- Fixed behind the removable front of a ceiling heater; it snaps into a spring clip on the body.
- Datum: its mounting face, a 6.4 mm boss with a cored hole for a 2.9 mm screw.
- The clip's two legs press with about 10 N each. Their 45° ramps must bear 6 to 7 mm from the axis, 1.8 to 2.8 mm from the mounting face, so that they pull the front home.
- The clip's free mouth opens about 19 mm and may be 5 mm off the axis.
- The front is pulled off for cleaning for years: the stud must slide without grease and not wear.
- Room for 15 mm of length. 200,000 a year.

The clip has to slide both ways over this part, so it is a round double cone in acetal, which runs dry on steel and wears little. Being round, it needs no set angle when it is screwed on.

The upper cone widens at 45° from 8.4 to 14 mm over 2.8 mm, and the clip's ramps bear along it. A 1 mm land follows. Below it a slimmer cone runs back to 8.4 mm at the tip, 10 mm from the mounting face. Its gentler slope, about 24° to the axis, makes pushing in easier than pulling out. The small tip also enters the clip's mouth when 5 mm off centre.

A 3.2 mm hole and a deep counterbore hide the screw's head inside, leaving 2.5 mm of acetal under it. The mould parts at the widest land, so both cones release without slides.

The part in CadQuery (millimetres):

```python
"""Fascia stud. Its upper cone hangs in the clip; its lower one leads it in.

Drawn upside down: the mounting face lies at z = 0 and the tip points to -z. In the ceiling the tip points up.
"""

from math import radians, tan
import cadquery as cq

WALL = 2.5
STUD_L = 10
STUD_D = 14
STUD_NECK = 8.4
STUD_LAND = 1
STUD_RAMP = 45
STUD_RAMP_H = (STUD_D - STUD_NECK) / 2 / tan(radians(STUD_RAMP))

neck, r = STUD_NECK / 2, STUD_D / 2
stud = (
    cq.Workplane("XZ")
    .polyline([
        (1.6, 0),
        (1.6, -WALL),
        (3, -WALL),
        (3.2, -STUD_L),
        (neck, -STUD_L),
        (r, -STUD_RAMP_H - STUD_LAND),
        (r, -STUD_RAMP_H),
        (neck, 0),
    ])
    .close()
    .revolve(360, (0, 0, 0), (0, 1, 0))
)

result = stud
```
